A ratchet and pawl turn inside a cast housing on a hand winch. This cover closes the housing's open back. All positions are from the crank shaft's axis.

- It drops into a rebate 5.5 mm deep. The rebate's outline wraps a 40.7 mm radius about the shaft and a 25.2 mm radius about a point 36 mm away, joined by straight flanks.
- A brake flange, 50.8 mm in diameter, turns in the opening on the shaft's axis.
- The ratchet behind has teeth from 53 to 61 mm diameter, which fingers must not reach.
- A 3/8 in screw at 42 mm, on the line to the 36 mm point, clamps the cover against the end of the pawl's pivot. The cover also keeps the pawl on that pivot.
- No load but the screw's clamp and light side thrust from the pawl.
- Used outdoors; 3,000 a year.

The cover only has to stay flat under one screw, so 2 mm S355 sheet is enough. It is laser cut, with no bends and no tool to pay for. Zinc plating protects it.

The outline follows the rebate with 0.3 mm play all round. Because it isn't round, the rebate keeps the cover from turning, and a single screw can hold it.

The centre hole is 53 mm. That leaves 1.1 mm round the turning brake flange and ends at the ratchet's tooth roots, so the whole ring of teeth is covered.

The screw's hole is 10 mm, free on a 3/8 in thread, since the rebate does the locating. Between the two holes 10.5 mm of sheet remains. The solid sheet round the screw's hole overlaps the pawl's eye and keeps it on its pivot.

The model, in build123d:

```python
"""Brake cover."""

from math import asin, cos, degrees, radians, sin
from build123d import *

BOLT_HOLE = 10
NOSE_AT = 36
ROOM_R = 39.5
ROOM_NOSE_R = 24
REBATE_W = 1.2
COVER_T = 2
COVER_HOLE = 53
PAWL_AT = 42


def polar(r, angle):
    return r * cos(radians(angle)), r * sin(radians(angle))


def teardrop(big, at, small):
    """The outline round a circle at the origin and a smaller one at x = -at."""
    flank = 90 + degrees(asin((big - small) / at))
    (ax, ay), (bx, by) = polar(big, flank), polar(small, flank)
    with BuildSketch() as outline:
        with BuildLine():
            ThreePointArc((ax, -ay), (big, 0), (ax, ay))
            Line((ax, ay), (bx - at, by))
            ThreePointArc((bx - at, by), (-at - small, 0), (bx - at, -by))
            Line((bx - at, -by), (ax, -ay))
        make_face()
    return outline.sketch


def cover_outline(play=0):
    return teardrop(ROOM_R + REBATE_W - play, NOSE_AT, ROOM_NOSE_R + REBATE_W - play)


with BuildPart() as cover:
    extrude(cover_outline(0.3), COVER_T)
    Hole(COVER_HOLE / 2)
    with Locations((-PAWL_AT, 0)):
        Hole(BOLT_HOLE / 2)

result = cover.part
```
